A belt drive in the side of a robot's upper arm needs a removable cover against dust, splashes and fingers. With the elbow axis as origin and z up, the casting's flat rim follows a 48 mm radius round the origin and a 41 mm radius round (-64, -139), with a full back of 800 mm radius and a hollow front of 250 mm between them. M4 threads 8 mm deep are at (-48.5, 0), (19.5, -45), (-87.2, -92.4), (-23.2, -127.8) and (-73, -174.5). The driven pulley's hub, Ø24 mm, stands 16 mm above the rim at the origin, and the motor's shaft 13 mm at the other centre; a foam gasket between cover and rim works at 1 mm. Plan on 400 a year.

At 400 a year a simple two-part mould pays, provided that it needs no slides. So the side wall leans in by 0.3 mm over its first 7 mm, the crown closes in a smooth dome, and the five screw notches open upward and outward.

ABS at 2.5 mm resists knocks, and the dome stiffens a cover some 240 mm long without ribs. It rises 24.3 mm above the edge, which leaves about 7 mm over the pulley's hub.

Each screw hole has a foot 1 mm high under it that stands on the casting. This sets the gasket's gap, provided that the screws are drawn to 0.3 N m and no further: that puts about 375 N on a foot's 25 mm², or 15 MPa. At 2.5 N m, which an M4 in aluminium would otherwise take, it would be 125 MPa, and ABS yields at about 40. A nylon patch keeps the screws from working loose. The heads bear 4.5 mm above the edge, so M4 × 12 screws reach 6.5 mm into the threads. The notches are 8.2 mm wide, for the 7 mm heads.

CAD program (build123d, mm):

```python
"""Near arm cover, seen from outside: x toward the arm's front, y up, z outward from the cover's edge.
The origin is on the shoulder axis, 225 below the elbow axis."""

import math
from functools import cache
from build123d import *

UPPER_ARM = 225  # shoulder axis to elbow axis
COVER_WALL, COVER_SEAT, COVER_FOOT = 2.5, 4.5, 0.9  # the foot: a rim round each screw hole, which stands on the casting
GASKET_GAP = 1
CLEAR = {3: 3.4, 4: 4.5, 5: 5.5, 6: 6.6, 8: 9}
HEAD = {3: 5.5, 4: 7, 5: 8.5, 6: 10, 8: 13}


def polar(r, angle, centre=(0, 0)):
    return centre[0] + r * math.cos(math.radians(angle)), centre[1] + r * math.sin(math.radians(angle))


def bearing_of(a, b):
    return math.degrees(math.atan2(b[1] - a[1], b[0] - a[0]))


def toward(a, b, distance):
    return polar(distance, bearing_of(a, b), a)


BEND, BEND_R, ELBOW_R, ELBOW_AT = (-64, 86), 41, 48, (0, UPPER_ARM)
ARM_BACK_R, ARM_FRONT_R = 800, 250
ARM_SCREWS = [(-48.5, 225), (19.5, 180), (-87.2, 132.6), (-23.2, 97.2), (-73, 50.5)]
ARM_COVER_RIM = [(0, 0), (7, 0.3), (9.5, 1.2), (10.5, 3.5)]  # height, inset
ARM_COVER_DOME = [(15, 7), (19, 13), (22, 21), (23.7, 29), (24.3, 36)]


def level(z):
    return Plane.XY.offset(z)


def outline(start, *steps):
    """A closed outline. A step is a corner, a pair [on the way, end] for an arc, or a longer list for a spline."""
    edges, here = [], start
    for step in (*steps, start):
        if not isinstance(step, list):
            if math.dist(here, step) > 1e-6:
                edges.append(Edge.make_line(here, step))
            here = step
            continue
        edges.append(Edge.make_three_point_arc(here, *step) if len(step) == 2 else Edge.make_spline([Vector(p) for p in (here, *step)]))
        here = step[-1]
    return Face(Wire(edges))


def stack(*sections, ruled=True):
    """A solid through (plane, outline) pairs."""
    return Solid.make_loft([(plane * face).outer_wire() for plane, face in sections], ruled)


def prism(plane, face, a, b):
    """The outline from a to b along the axis that plane() stands on."""
    return Solid.extrude(plane(a) * face, plane(b).origin - plane(a).origin)


def post(plane, centre, radius, a, b, tip=None):
    """A round boss from a to b, tapering to the radius tip."""
    start = plane(a).from_local_coords(centre)
    base = Plane(start, z_dir=plane(b).origin - plane(a).origin)
    return Solid.make_cone(radius, tip, abs(b - a), base) if tip else Solid.make_cylinder(radius, abs(b - a), base)


def meeting(a, ra, b, rb):
    """Where two circles cross, on the left of the way from a to b."""
    d = math.dist(a, b)
    turn = math.degrees(math.acos((ra * ra + d * d - rb * rb) / (2 * ra * d)))
    return polar(ra, bearing_of(a, b) + turn, a)


def halfway(a, b):
    return (a[0] + b[0]) / 2, (a[1] + b[1]) / 2


def slot(a, b, width):
    way, r = bearing_of(a, b), width / 2
    return outline(polar(r, way + 90, a), [polar(r, way + 180, a), polar(r, way - 90, a)], polar(r, way - 90, b), [polar(r, way, b), polar(r, way + 90, b)])


def bean(by=0):
    """Side view of the upper arm's fork and of its covers: two circles, a full back and a hollow front."""
    back = meeting(ELBOW_AT, ARM_BACK_R - ELBOW_R, BEND, ARM_BACK_R - BEND_R)
    front = meeting(ELBOW_AT, ARM_FRONT_R + ELBOW_R, BEND, ARM_FRONT_R + BEND_R)
    b1, b2 = (toward(back, centre, ARM_BACK_R - by) for centre in (ELBOW_AT, BEND))
    f1, f2 = (toward(front, centre, ARM_FRONT_R + by) for centre in (ELBOW_AT, BEND))
    return outline(f1, [toward(ELBOW_AT, BEND, by - ELBOW_R), b1], [toward(back, halfway(b1, b2), ARM_BACK_R - by), b2],
                   [toward(BEND, ELBOW_AT, by - BEND_R), f2], [toward(front, halfway(f1, f2), ARM_FRONT_R + by), f1])


def arm_shell(wall=0):
    rim = [(h - wall * (0.8 if h else 1), by + wall * (1 if k < 2 else 0.9 if k < 3 else 0.6)) for k, (h, by) in enumerate(ARM_COVER_RIM)]
    crown = [rim[-1], *[(h - wall * (0.88 + 0.03 * k), by + wall * 0.1 * (4 - k)) for k, (h, by) in enumerate(ARM_COVER_DOME)]]
    with BuildPart() as part:
        add(stack(*[(level(h), bean(by)) for h, by in rim]))
        add(stack(*[(level(h), bean(by)) for h, by in crown], ruled=False))
    return part.part


def outward(shape, spot, distance):
    """So far from a screw toward the nearest edge of the outline."""
    edge = shape().outer_wire().distance_to_with_closest_points(Vector(spot))[1]
    return toward(spot, (edge.X, edge.Y), distance)


@cache
def cover_parts(shell, shape, screws, size):
    """A cover's outer body, the room in it, the notches and holes of its screws, and the feet under them."""
    width, top = HEAD[size] + 1.2, 36
    notches, bosses, feet = [], [], []
    for spot in screws:
        mouth = outward(shape, spot, 8)
        notches += [stack((level(COVER_SEAT), slot(spot, mouth, width)), (level(top), slot(spot, mouth, width + 1.6))) + post(level, spot, CLEAR[size] / 2, -1, COVER_SEAT + 1, CLEAR[size] / 2 + 0.1)]
        bosses += [stack((level(-3), slot(spot, mouth, width + 3.5)), (level(top), slot(spot, mouth, width + 5.5)))]
        foot = slot(spot, mouth, CLEAR[size] + 2 * COVER_FOOT) & shape(0.1)
        feet += [prism(level, foot.faces()[0], -GASKET_GAP, 0) - post(level, spot, CLEAR[size] / 2 + 0.03, -2, 1)]
    return shell(), shell(COVER_WALL).cut(*bosses), notches, feet


def cover(*words):
    body, room, notches, feet = cover_parts(*words)
    with BuildPart() as part:
        add(body)
        add(room, mode=Mode.SUBTRACT)
        add(notches, mode=Mode.SUBTRACT)
        add(feet)
    return part.part


ARM_COVER = (arm_shell, bean, tuple(ARM_SCREWS), 4)


@cache
def make_near_arm_cover():
    return cover(*ARM_COVER)


result = make_near_arm_cover()
```
